An obstacle radar and a pilot's camera look forward from under a drone's nose. They need a carrier below the frame's flat floor.

Datum: the floor's underside on the centreline; x to the left, y forward from the aircraft's centre, depths downward.
- Two M4 screws through the floor at (±36, 336).
- Two cable grommets project 1.5 mm from the floor at (−10, 332) and (−62, 332), each 15.6 mm across.
- Radar: 67 × 67 mm, 100 g, back face at y 356, centre 80 mm down; M3 threads ±15 mm across and ±22 mm up and down; cable at its centre.
- Camera: 25 × 18 mm, 15 g, same back plane, centre 126 mm down; M3 threads ±8 mm across; cable at its centre.
- Rotor vibration, landings at 3 g, spray and stubble.
- 3,000 a year.

Both sensors share one back plane, square to the floor, so a single bend makes the carrier. It is laser-cut from 3 mm 5052, bent at a 3 mm inside radius, tumbled and anodised. The load is small: 115 g at 3 g is about 3.4 N.

The upper part is 104 mm wide, to reach past the M4 screws and keep the bend stiff. Its edge passes the grommet at x = −62 by 2.2 mm. At 108 mm it would pass by only 0.2 mm, less than the 0.25 mm that its 4.5 mm screw holes let it shift, so it could pinch the rubber lip. Behind the radar the plate narrows to 46 mm, enough for its four screws, and then to 28 mm for the camera. It ends 135 mm below the floor, so little hangs down to catch stubble.

An 18 mm hole clears the grommet at x = −10, and 6 mm holes behind each sensor pass the cables straight through. The narrowing corners are rounded. Two upright slots, 12 × 4.5 mm, stand in the upper part of the plate.

The part in FreeCAD (millimetres):

```python
"""Radar bracket. The nose points to -y and z runs up; the floor's underside is at z = FRAME_LOW, which is 443."""

import math

import FreeCAD as App
import Part
from FreeCAD import Vector

CLEAR = {3: 3.4, 4: 4.5, 5: 5.5, 6: 6.6}
Y = Vector(0, 1, 0)
Z = Vector(0, 0, 1)
YZ = App.Rotation(Vector(1, 1, 1), 120)
XZ = App.Rotation(Vector(1, 0, 0), 90)
BOTH = (1, -1)


def four(x, y):
    return [(a * x, b * y) for a in BOTH for b in BOTH]


def paired(half):
    """Points on the +x side, and then their mirror images in the order that closes an outline."""
    return [*half, *((-p[0], *p[1:]) for p in reversed(half))]


ARM_Z = 478
RAIL_H = 70
FRAME_LOW = ARM_Z - RAIL_H / 2
SHEET = 3
BEND_R = 3
GROMMET_D = 14
FLOOR_HOLES = [(-10, -332), (-62, -332)]
RADAR_Y = -356
RADAR_Z = 363
CAMERA_Z = 317
RADAR_SCREWS, CAMERA_SCREWS, BRACKET_SCREWS = four(15, 22), [(8, 0), (-8, 0)], [(36, -336), (-36, -336)]


def outline(corners, height):
    """A face through square corners (x, y) or (x, y, radius)."""
    points = [Vector(c[0], c[1], height) for c in corners]
    ends = []
    for i, c in enumerate(corners):
        p = points[i]
        radius = c[2] if len(c) > 2 else 0
        a = (points[i - 1] - p).normalize() * radius
        b = (points[(i + 1) % len(points)] - p).normalize() * radius
        middle = p + (a + b) * (1 - math.sqrt(0.5))
        ends.append((p + a, middle, p + b, radius))
    edges = []
    last = ends[-1][2]
    for start, middle, end, radius in ends:
        edges.append(Part.LineSegment(last, start).toShape())
        if radius:
            edges.append(Part.Arc(start, middle, end).toShape())
        last = end
    return Part.Face(Part.Wire(edges))


def prism(corners, start, end, rotation):
    """Extrudes an outline from start to end along the plane's normal."""
    solid = outline(corners, start).extrude(Vector(0, 0, end - start))
    solid.Placement = App.Placement(Vector(0, 0, 0), rotation)
    return solid


def hole(d, at, way, depth):
    return Part.makeCylinder(d / 2, depth, Vector(*at), way)


def slot(length, width, at, depth):
    """An upright slot that runs along y from its centre at."""
    x, y, z = at
    r = width / 2
    h = length / 2 - r
    wire = Part.Wire([
        Part.LineSegment(Vector(x + r, y, z - h), Vector(x + r, y, z + h)).toShape(),
        Part.Arc(Vector(x + r, y, z + h), Vector(x, y, z + h + r), Vector(x - r, y, z + h)).toShape(),
        Part.LineSegment(Vector(x - r, y, z + h), Vector(x - r, y, z - h)).toShape(),
        Part.Arc(Vector(x - r, y, z - h), Vector(x, y, z - h - r), Vector(x + r, y, z - h)).toShape(),
    ])
    return Part.Face(wire).extrude(Y * depth)


back = RADAR_Y + SHEET
bracket = prism([(-317, FRAME_LOW), (RADAR_Y, FRAME_LOW, BEND_R + SHEET), (RADAR_Y, 300), (back, 300), (back, FRAME_LOW - SHEET, BEND_R), (-317, FRAME_LOW - SHEET)], -52, 52, YZ)  # its edge stays clear of the second grommet's lip
bracket = bracket.common(prism(paired([(52, 450), (52, 391, 14), (23, 391, 4), (23, 331, 4), (14, 331, 3), (14, 308, 4)]), 300, 400, XZ))

cuts = []
for s in BOTH:
    cuts.append(slot(12, 4.5, (s * 36, RADAR_Y, 408), SHEET))
for z, screws in ((RADAR_Z, RADAR_SCREWS), (CAMERA_Z, CAMERA_SCREWS)):
    cuts.append(hole(6, (0, RADAR_Y, z), Y, SHEET))
    for x, up in screws:
        cuts.append(hole(CLEAR[3], (x, RADAR_Y, z + up), Y, SHEET))
for d, (x, y) in [(GROMMET_D + 4, FLOOR_HOLES[0]), *((CLEAR[4], p) for p in BRACKET_SCREWS)]:
    cuts.append(hole(d, (x, y, FRAME_LOW), -Z, SHEET))

result = bracket.cut(cuts).removeSplitter()
Part.show(result)
```
